The computer of a balancing robot stands upright ahead of a flat frame slab, and this part carries its right-hand pair of mounting holes. With x to the right as seen from in front of the robot, y to the rear and z up from the middle of the axle, in mm, the slab's face is at y = −24.5 and has M3 threads at x = 33, z = 108.5 and 168.5, and a finger grip 4 mm deep from x = −25 to 25 above z = 161.5, its corners rounded by 4 mm and its rim by 1.5 mm; the computer's underside is at y = −32.5, with M2.5 holes at x = 24.5, z = 101.5 and 159.5, and its edge at x = 28. Soldered tails reach 1.5 mm below the board, at some of its holes to within 4.2 mm of the centre; at 20 a year, the part must take a 20 N hand push on the board and the knock when the robot topples forward on to it.

The slab's threads are outside the computer's edge and the computer's holes inside it, so the part is a strip with two pads reaching inward. Screws at x = 33 leave a key free to pass the board, and the computer can come off still on its rails.

It is a PETG filament print, laid flat with the pads up. The strip is 3 mm thick and 6.5 mm wide, which gives an M3 × 8 screw 5 mm of thread in the slab.

Each pad is 8.4 mm across and runs the full 8 mm from slab to board, so a push or a fall presses straight into the slab. The upper pad laps over the corner of the finger grip, and about three quarters of its foot bears on the slab. A 6 mm deep hole takes an M2.5 insert. The last 2.2 mm of the pad tapers to 7 mm across, and the gussets that join pad and strip end at the same level, which keeps both clear of the 1.5 mm tails.

The part in FreeCAD (millimetres):

```python
"""Right computer rail."""

import FreeCAD as App
import Part
from FreeCAD import Vector

M3_CLEAR = 3.4
M3_SINK = 6.2
M25_INSERT = 3.5
INSERT_HOLE = 6.5
SLAB_FRONT = -24.5
PI_HOLES = (49, 58)
PI_Z = 130.5
RAIL_X, RAIL_Z, RAIL_WIDTH, RAIL_THICK, RAIL_PAD, PAD_R = 33, (168.5, 108.5), 6.5, 3, 8, 4.2
TAIL_ROOM = 2.2
PAD_TOP_R = 3.5
FORWARD = Vector(0, -1, 0)
BACK = Vector(0, 1, 0)


def bore(places, d, depth):
    """A blind hole under each place."""
    return [Part.makeCylinder(d / 2, depth, place, BACK) for place in places]


def sunk(places, depth, sink=20):
    """An M3 clearance hole under each head's seat, and the head's counterbore above it."""
    return bore(places, M3_CLEAR, depth) + [Part.makeCylinder(M3_SINK / 2, sink, place, FORWARD) for place in places]


def slot(x, z0, z1, width):
    """An upright slot on the slab's front, between the end centres z0 and z1."""
    r = width / 2
    a, b = Vector(x - r, SLAB_FRONT, z0), Vector(x + r, SLAB_FRONT, z0)
    c, d = Vector(x + r, SLAB_FRONT, z1), Vector(x - r, SLAB_FRONT, z1)
    return Part.Face(Part.Wire([
        Part.Arc(a, Vector(x, SLAB_FRONT, z0 - r), b).toShape(),
        Part.LineSegment(b, c).toShape(),
        Part.Arc(c, Vector(x, SLAB_FRONT, z1 + r), d).toShape(),
        Part.LineSegment(d, a).toShape(),
    ]))


def hull(*circles):
    """The face stretched round circles (x, z, radius) on the slab's front: their arcs and the tangents between them."""
    following = (*circles[1:], circles[0])
    outs = []
    for (x0, z0, r0), (x1, z1, r1) in zip(circles, following):
        along = Vector(x1 - x0, 0, z1 - z0)
        lean = (r0 - r1) / along.Length
        along.normalize()
        outs.append(along * lean + Vector(along.z, 0, -along.x) * (1 - lean**2) ** 0.5)
    edges = []
    for i, ((x0, z0, r0), (x1, z1, r1)) in enumerate(zip(circles, following)):
        centre, after = Vector(x0, SLAB_FRONT, z0), Vector(x1, SLAB_FRONT, z1)
        middle = outs[i - 1] + outs[i]
        middle.normalize()
        start, end = centre + outs[i - 1] * r0, centre + outs[i] * r0
        edges.append(Part.Arc(start, centre + middle * r0, end).toShape())
        edges.append(Part.LineSegment(end, after + outs[i] * r1).toShape())
    return Part.Face(Part.Wire(edges))


def polygon(y, *points):
    """A closed outline through points (x, z), across the robot at y."""
    corners = [Vector(x, y, z) for x, z in points]
    return Part.makePolygon(corners + corners[:1])


pad_x, top, bottom = PI_HOLES[0] / 2, PI_Z + PI_HOLES[1] / 2, PI_Z - PI_HOLES[1] / 2
strip, pad = SLAB_FRONT - RAIL_THICK, SLAB_FRONT - RAIL_PAD + TAIL_ROOM
RAIL_HOLES = [Vector(RAIL_X, strip, z) for z in RAIL_Z]
RAIL_INSERTS = [Vector(pad_x, SLAB_FRONT - RAIL_PAD, z) for z in (top, bottom)]

outlines = [
    slot(RAIL_X, RAIL_Z[1], RAIL_Z[0], RAIL_WIDTH),
    hull((pad_x, top, PAD_R), (RAIL_X, top - 9, 2), (RAIL_X, top + 7, 2)),
    hull((pad_x, bottom, PAD_R), (RAIL_X, RAIL_Z[1], RAIL_WIDTH / 2), (RAIL_X, RAIL_Z[1] + 13, 2)),
]
solids = [outline.extrude(FORWARD * RAIL_THICK) for outline in outlines]
rail = solids[0].multiFuse(solids[1:]).removeSplitter()

# The pads rise from the strip on gussets, which end below the board's soldered tails
top_gusset = Part.makeLoft([
    polygon(strip, (pad_x + 1.5, top - PAD_R), (RAIL_X + 1, top - 10), (RAIL_X + 1, top + 5.5), (pad_x + 1.5, top + PAD_R)),
    polygon(pad, (pad_x + 1.5, top - 3.5), (pad_x + 4.5, top - 3.5), (pad_x + 4.5, top + 3.5), (pad_x + 1.5, top + 3.5)),
], True)
bottom_gusset = Part.makeLoft([
    polygon(strip, (pad_x - 2.5, bottom + 3), (pad_x + 3.5, bottom), (RAIL_X, RAIL_Z[1] + 4), (RAIL_X - 1, RAIL_Z[1] + 13)),
    polygon(pad, (pad_x - 2.5, bottom + 3), (pad_x + 3.5, bottom), (pad_x + 4, bottom + 6), (pad_x + 1, bottom + 8)),
], True)
rail = rail.multiFuse([top_gusset, bottom_gusset]).removeSplitter()

pads = []
for place in RAIL_INSERTS:
    pads.append(Part.makeCone(PAD_TOP_R, PAD_R, TAIL_ROOM, place, BACK))
    pads.append(Part.makeCylinder(PAD_R, RAIL_PAD - TAIL_ROOM, place + BACK * TAIL_ROOM, BACK))
rail = rail.multiFuse(pads).removeSplitter()

rail = rail.cut(sunk(RAIL_HOLES, RAIL_THICK) + bore(RAIL_INSERTS, M25_INSERT, INSERT_HOLE - 0.5))

result = rail
Part.show(result)
```
